The upper rear of our trolley needs a closing panel that also carries the controls. Datum: the rear faces of two steel uprights, the centre plane and the floor.

M4 nuts stand 1 mm proud of the uprights at (±182.8, heights 510 and 915). A polyethylene basket, fixed to the frame at height 468, has M4 nuts in its rear edges at (±258, 580) and (±268, 900), their faces level with those of the uprights' nuts. Those edges must not spread, yet the basket grows with heat. Its half width is 268 at height 488 and 282 at 950.

From above, a flap hangs down to 938, its inner face 4.3 behind the datum. Below, a cover 404 wide ends at height 460, its outer face 4 behind; rain must not run in behind it. Below 488, stay within ±215.

Fit two 16 mm switches with 2 mm anti-turn lugs at (±148, 915) and two 8 mm lamps at (±55, 915). Yearly: 20.

Rain and the basket's growth shape this panel. It is 3 mm ABS, so on its nuts its outer face stands 4 mm behind the uprights, 0.3 mm inside the flap. It runs up to 950 and is lapped by 12 mm.

The foot is bent 20 degrees rearward from height 482 and ends near 457. Water drips off about 6 mm behind the cover below, whose top edge it overlaps by some 3 mm. At 420 mm wide the foot also covers that edge's ends.

At height 900 the basket can rise about 2 mm for 30 degrees of warming. Its four holes are therefore upright slots with 4 mm of travel, which still hold the sides from spreading. The frame holes are 5 mm, loose for M4.

The switch holes are 16.2 mm with a notch for the lug. Everything is milled from flat sheet with a 2 mm cutter, and the notches' corners are filed square for the lugs; a laser would melt ABS and free hydrogen cyanide. Only the foot is bent, hot, over a form.

The part in CadQuery (millimetres):

```python
"""Back panel. Closes the rear wall and ties the basket's sides to the uprights; its foot is a drip edge.

x = 0 is the centre plane and z = 0 the floor; y runs to the rear, and the uprights' rear faces lie at y = 693.1 (BASKET_BACK).
"""

import math
import cadquery as cq

SIDES = (-1, 1)  # left and right, seen from the front


def tan(angle):
    return math.tan(math.radians(angle))


def cos(angle):
    return math.cos(math.radians(angle))


def sin(angle):
    return math.sin(math.radians(angle))


TRACK = 512
PANEL_T = 3
TUBE = 25.4
UPRIGHT_DEEP = 38.1
CLEAR = {3: 3.4, 3.5: 3.8, 4: 4.5, 5: 5.5, 6: 6.6, 8: 8.4, 10: 10.5}  # clearance holes
PANEL_HOLE = 5  # for M4, with room for the plastic to move against the steel
RIVET_NUT = {4: dict(hole=6, body=5.9, head=9, rim=1, behind=5.7, thread=4.5, neck=4.7), 6: dict(hole=9, body=8.9, head=13, rim=1.5, behind=8.2, thread=6.5, neck=7.2)}  # behind: the wall, once set
STANDOFF = {4: dict(long=30, stud=8, flats=7, deep=8), 6: dict(long=25, stud=12, flats=10, deep=12)}
BASKET_FRONT, BASKET_RIM_Z, BASKET_HALF = 52, 870, 235  # the front corner of the rim
BASKET_DRAFT = 1.7
BASKET_FLARE = 4
BASKET_WALL = 26
UPRIGHT_Y = 655  # front face of the uprights
BASKET_BACK = UPRIGHT_Y + UPRIGHT_DEEP
BACK_Y = BASKET_BACK + RIVET_NUT[4]["rim"] + PANEL_T  # outer face of the back panel
WALL_JOINT_Z = 950
DRIP_HALF, DRIP_SHOULDER_Z, DRIP_KNEE_Z, DRIP_Z, DRIP_KICK = 210, 488, 482, 457, 20  # the back panel's foot sheds water over the service cover
BACK_SCREW_Z = (510, 915)
TIE_SCREW_Z = (580, 900)
TIE_SLIDE = 4
SWITCH_X, SWITCH_Z, LAMP_X = 148, BACK_SCREW_Z[1], 55  # stop button and key stand beside the uprights' screws
SWITCH_HOLE, LAMP_HOLE, SWITCH_LUG = 16.2, 8.2, (2, 9, 1.6)  # the lug's width, reach and depth
BODY_HALF, FLARE = 176, 4.5  # the trolley's base: half width over the castors; each side spreads to the rear
TAIL_Y = 753
CHEEK_T = 2.4
RAIL_IN = CHEEK_T + STANDOFF[4]["long"] + RIVET_NUT[4]["rim"] + TUBE / 2  # from the base's outer face to the uprights' middle
TOP_BAR_Y = UPRIGHT_Y + UPRIGHT_DEEP / 2
UPRIGHT_X = round(BODY_HALF + TOP_BAR_Y * tan(FLARE) - RAIL_IN / cos(FLARE), 1)
BEND_R = 6


def basket_x(y, z):
    """Half the basket's width."""
    return BASKET_HALF + (y - BASKET_FRONT) * tan(BASKET_FLARE) + (z - BASKET_RIM_Z) * tan(BASKET_DRAFT)


TIE_SEATS = [(side * (basket_x(BASKET_BACK, z) - BASKET_WALL / 2), z) for side in SIDES for z in TIE_SCREW_Z]
BACK_SEATS = [(side * UPRIGHT_X, z) for side in SIDES for z in BACK_SCREW_Z]

# the bent sheet, seen from the side
half = PANEL_T / 2
middle = BACK_Y - half
foot = middle + (DRIP_KNEE_Z - DRIP_Z) * tan(DRIP_KICK)
rise = half * tan(DRIP_KICK / 2)
inner_knee = (middle + half, DRIP_KNEE_Z + rise)
outer_knee = (middle - half, DRIP_KNEE_Z - rise)
section = [
    (foot + half * cos(DRIP_KICK), DRIP_Z + half * sin(DRIP_KICK)),
    inner_knee,
    (middle + half, WALL_JOINT_Z),
    (middle - half, WALL_JOINT_Z),
    outer_knee,
    (foot - half * cos(DRIP_KICK), DRIP_Z - half * sin(DRIP_KICK)),
]
sheet = (
    cq.Workplane("YZ", origin=(-TRACK, 0, 0))
    .polyline(section)
    .close()
    .extrude(2 * TRACK)
    .edges(cq.selectors.NearestToPointSelector((0, *inner_knee)))
    .fillet(BEND_R)
    .edges(cq.selectors.NearestToPointSelector((0, *outer_knee)))
    .fillet(BEND_R + PANEL_T)
)

# its outline, seen from the rear
edge = [(DRIP_HALF, DRIP_Z - PANEL_T), (DRIP_HALF, DRIP_SHOULDER_Z), *[(basket_x(BASKET_BACK, z) - 4, z) for z in (DRIP_SHOULDER_Z, WALL_JOINT_Z)]]
radii = [3, 10, 4]
outline = cq.Workplane("XZ").polyline(edge + [(-x, z) for x, z in edge[::-1]]).close().extrude(-TAIL_Y)
for (x, z), radius in zip(edge[1:], radii):
    for side in SIDES:
        outline = outline.edges(cq.selectors.NearestToPointSelector((side * x, TAIL_Y / 2, z))).fillet(radius)

panel = sheet.intersect(outline)
panel = panel.faces("<Z").edges("not |X").fillet(10)

# holes, from the outer face inwards
lug_width, lug_reach = SWITCH_LUG[0] + 0.2, SWITCH_LUG[1] + 0.2
panel = (
    panel.copyWorkplane(cq.Workplane("XZ", origin=(0, BACK_Y, 0)))
    .pushPoints(BACK_SEATS)
    .circle(PANEL_HOLE / 2)
    .cutBlind(PANEL_T)
    .pushPoints([(side * SWITCH_X, SWITCH_Z) for side in SIDES])
    .circle(SWITCH_HOLE / 2)
    .cutBlind(PANEL_T)
    .pushPoints([(side * LAMP_X, SWITCH_Z) for side in SIDES])
    .circle(LAMP_HOLE / 2)
    .cutBlind(PANEL_T)
    .pushPoints(TIE_SEATS)
    .slot2D(TIE_SLIDE + CLEAR[4], CLEAR[4], 90)
    .cutBlind(PANEL_T)
    .pushPoints([(side * SWITCH_X, SWITCH_Z + lug_reach / 2) for side in SIDES])  # a notch keeps each switch from turning
    .rect(lug_width, lug_reach)
    .cutBlind(PANEL_T)
)

result = panel
```
